- Shuts the gap between a robot forearm's tunnel and the torch cable's liner, so that spatter stays out of the motor room behind.
- Datum: middle plane of a groove in the tunnel wall. Tunnel 94 mm across; groove 99 mm across at its floor, 3 mm wide there and 8 mm at its mouth.
- The liner is a metal tube on the same axis, 32 mm outside and 28 mm inside. It ends 2 mm behind the datum plane.
- A 20 mm cable runs through and bends to all sides in front. Its 25 mm coupling is pushed through from behind.
- Fitted and removed by hand from the front, with no loose fasteners.
- Hot spatter lands on the front.
- 400 a year; a small mould is allowed.

It has to snap in by hand, seal on two diameters and take hot spatter. That calls for a moulded rubber ring, and silicone doesn't readily burn where spatter lands. A hardness of 60 Shore A still lets the rim fold into the tunnel.

The rim carries a bead of the groove's shape but 100 mm across, so it is squeezed by 0.5 mm all round. A 4 mm web joins it to a sleeve, which reaches 10 mm over the liner. The sleeve is 30 to 30.4 mm inside and has to stretch over the 32 mm tube, so it grips without a clamp.

A small inner lip lies in front of the liner's end, to keep the cable off the metal edge. Its throat is 25 mm. A throat of 28 mm, like the liner, would leave the edge bare for the bending cable to rub on, as the sleeve's stretch can only widen it, to 30.1 mm at the most. From 25 mm it stretches to 27.4 mm at the most, which covers the edge by 0.3 mm all round and still lets the 25 mm coupling pass. In front it flares to 36 mm, so the bending cable lies on a slope and not on a corner.

The part in CadQuery (millimetres):

```python
"""Forearm boot. Its bead snaps into the tunnel's groove, and its sleeve is stretched over the liner's end."""

import cadquery as cq

TUNNEL_R = 47
BOOT_AT = -179
BOOT_BEAD = 2.5
LINER_D = 32
BOOT_THROAT = 25  # even stretched, it stays inside the liner's bore of 28 and covers its edge
LINER_TO = -181


def turn(profile):
    """Revolves a closed profile of (radius, height) about Z."""
    return cq.Workplane("XZ").polyline(profile).close().revolve(360, (0, 0, 0), (0, 1, 0))


def boot_bead(squeeze=0):
    return [(TUNNEL_R, -4), (TUNNEL_R + BOOT_BEAD + squeeze, -1.5), (TUNNEL_R + BOOT_BEAD + squeeze, 1.5), (TUNNEL_R, 4)]


r, end = LINER_D / 2, LINER_TO - BOOT_AT
boot = turn([*boot_bead(0.5), (r + 2, 4), (r - 0.8, 2.8), (BOOT_THROAT / 2, 0), (BOOT_THROAT / 2, end), (r - 1, end), (r - 0.8, end - 10), (r + 3, end - 10),
             (r + 4.5, 0), (TUNNEL_R - 4, 0), (TUNNEL_R - 3.5, -4)])

result = boot
```
